Design the top end of a steel column that carries a robot arm. The column is square tube, 203.2 mm outside with a 7.94 mm wall. Its axis and its upper end are the datum.

A separate robot plate is screwed down on your part from above by four M12 screws, on a 160 mm square about the axis. They reach 23 mm below your upper face. In the worst direction the arm's moment pulls 7 kN on one screw. A 12 mm air tube comes up the axis.

A sheet cabinet is lowered over the finished column. Its roof opening is 236 mm square with 33 mm corner radii, and the roof's outer face ends 0.4 mm above the datum. On it sits a foam collar 10 mm high, 224 mm square inside with 27 mm corners. Your part must press the collar back by at least 2 mm all round. We build 400 a year.

This part turns a thin-walled tube into a bolting face and also closes the cabinet's roof. I cut it by laser from 25.4 mm S235, which welds to the column, and tap it.

The thickness comes from the screws: they reach 23 mm down, and the M12 threads run through all 25.4 mm, about two diameters. Each screw stands only 14 mm inside the tube's wall, so its 7 kN has a short lever.

The outline is 230 mm square with 30 mm corners. That leaves 3 mm to the roof opening as the cabinet comes down, and presses the foam back by 3 mm on every side. It also leaves a 13 mm ledge round the column for the weld.

A 40 mm hole on the axis passes the air tube with room to bend.

The model, in build123d:

```python
"""Column head."""

import math
from collections import namedtuple
from build123d import *

HEAD, HEAD_R, HEAD_T, HEAD_BOLTS = 230, 30, 25.4, 160
AIR_WAY = 40
FINE = {16: 1.5}        # M16 fine thread, not used in this part
PITCH = {3: 0.5, 4: 0.7, 5: 0.8, 6: 1, 8: 1.25, 10: 1.5, 12: 1.75, **FINE}
TAP_DRILL = {3: 2.5, 4: 3.3, 5: 4.2, 6: 5, 8: 6.8, 10: 8.5, 12: 10.2, 16: 14.5}
Z = Vector(0, 0, 1)
Drilling = namedtuple("Drilling", "at along d depth kind through sink recess point beyond", defaults=("drill", True, 0, None, 140, 1.5))


def corners(dx, dy, z=0.0):
    return [Vector(i * dx / 2, j * dy / 2, z) for i, j in ((-1, -1), (1, -1), (1, 1), (-1, 1))]


def chamfered(points):
    """A polygon whose corners with a third number are broken by that much."""
    out = []
    for before, p, after in zip(points[-1:] + points[:-1], points, points[1:] + points[:1]):
        if len(p) == 2:
            out.append(p)
            continue
        for q in (before, after):
            f = p[2] / math.dist(p[:2], q[:2])
            out.append((p[0] + (q[0] - p[0]) * f, p[1] + (q[1] - p[1]) * f))
    return out


def polygon(points, plane=Plane.XY):
    return Face(Wire.make_polygon([plane.from_local_coords(p) for p in chamfered(list(points))]))


def half_section(points):
    """Radius and height, to be turned about z."""
    return polygon(points, Plane.XZ)


def drilled_depth(h):
    """To the end of the full diameter: a blind thread is drilled three pitches deeper."""
    return h.depth + (0 if h.through else {"tap": 3 * PITCH.get(h.d, 0), "ream": h.beyond, "drill": 0}[h.kind])


def cavities(holes):
    """What the drills take out."""
    out = []
    for h in holes:
        r = h.d / 2
        core = {"tap": TAP_DRILL.get(h.d, 0) / 2, "ream": r - 0.1, "drill": r}[h.kind]
        mouth = [(r, 0)]
        if h.sink:
            mouth = [(h.sink / 2, 0), (r, h.sink / 2 - r)]
        if h.recess:
            mouth = [(h.recess[0] / 2, 0), (h.recess[0] / 2, h.recess[1]), (r, h.recess[1])]
        floor = [(r, h.depth), (0, h.depth)]
        if not h.through:
            deep = drilled_depth(h)
            floor = [(r, h.depth), *([(core, h.depth), (core, deep)] if core < r else []), (0, deep + core / math.tan(math.radians(h.point / 2)))]
        out.append(Plane(h.at, z_dir=h.along) * Rot(0, 0, 37) * Solid.revolve(half_section([(0, -0.3), (mouth[0][0] + 0.3 * bool(h.sink), -0.3), *mouth[1:], *floor]), 360, Axis.Z))
    return out


def flat_plate(outline, t, holes=()):
    """A flat piece from the laser: its outline, and round holes as (x, y, diameter)."""
    with BuildPart() as plate:
        extrude(outline, t, dir=Z)
        for x, y, d in holes:
            with Locations((x, y, t / 2)):
                Cylinder(d / 2, t, mode=Mode.SUBTRACT)
    return plate.part


def rounded(length, width, r):
    face = polygon(oblong(length, width))
    return face.fillet_2d(r, face.vertices())


def head_threads():
    return [Drilling(at, -Z, 12, HEAD_T, "tap") for at in corners(HEAD_BOLTS, HEAD_BOLTS, HEAD_T)]


def oblong(width, height):
    return [(p.X, p.Y) for p in corners(width, height)]


with BuildPart() as head:
    add(flat_plate(rounded(HEAD, HEAD, HEAD_R), HEAD_T, [(0, 0, AIR_WAY)]))
    add(cavities(head_threads()), mode=Mode.SUBTRACT)

result = head.part
```
